In a servo motor's holding brake, a lined disc must turn with the shaft yet slide along it, and this part links the two at up to 45 Nm. It sits on a 36 mm shaft seat against a 40 mm shoulder, with a 10 mm wide key standing 3 mm proud from 0.5 to 22.5 mm behind that shoulder. The 6 mm disc works from 8.9 to 14.9 mm behind the shoulder and has a 52.08 mm square opening with its corners rounded to 62.6 mm, and the brake's fixed plates around it are bored 64; the yearly number is 3,000.

A square is the simplest shape that drives a disc and lets it slide, and it matches the opening given. The hub is turned from C45 tube to 62 mm, which clears the fixed plates by 1 mm all round, and four flats are milled to 52 across. They run from 6 mm to the end at 18 mm, so the disc stays on them throughout. A 1 mm lead-in at the free end helps it on.

The keyway points at a corner of the square, not at a flat. That leaves at least 7.4 mm of steel around it, where under a flat there would be 4.7.

At 18 mm radius, 45 Nm puts 2.5 kN on the key. Over about 12 mm of straight key, 3 mm high, that is some 70 MPa, easy for this steel. The bore is 0.05 mm under the shaft size, so the hub is shrunk on and cannot rattle when the brake holds a swaying load.

CAD program (CadQuery, mm):

```python
"""Brake hub."""

import cadquery as cq

lead_in = 0.5
key_h = 8
key_depth = 5
hub_bore = 36
hub_square = 52
hub_round = 62
hub_l = 18
hub_collar = 6
hub_key_w = 10
hub_lead_in = 1

keyway_top = key_h - key_depth + 0.3


def ring_points(bore, outside, length, edge=lead_in):
    a, b = bore / 2, outside / 2
    return [(a + edge, 0), (b - edge, 0), (b, edge), (b, length - edge), (b - edge, length), (a + edge, length), (a, length - edge), (a, edge)]


hub_fit = hub_bore - 0.05

hub = (
    cq.Workplane("XZ")
    .polyline(ring_points(hub_fit, hub_round, hub_l))
    .close()
    .revolve(360, (0, 0, 0), (0, 1, 0))
)

# The square that drives the disc, with a lead-in on each flat
square = (
    cq.Workplane("XY")
    .circle(hub_round)
    .extrude(hub_collar)
    .faces(">Z")
    .workplane()
    .rect(hub_square, hub_square)
    .extrude(hub_l - hub_collar)
    .faces(">Z")
    .edges()
    .chamfer(hub_lead_in)
    .rotate((0, 0, 0), (0, 0, 1), 45)
)

keyway = cq.Workplane("XY").box(
    hub_bore / 2 + keyway_top, hub_key_w, hub_l, centered=(False, True, False)
)

result = hub.intersect(square).cut(keyway)
```
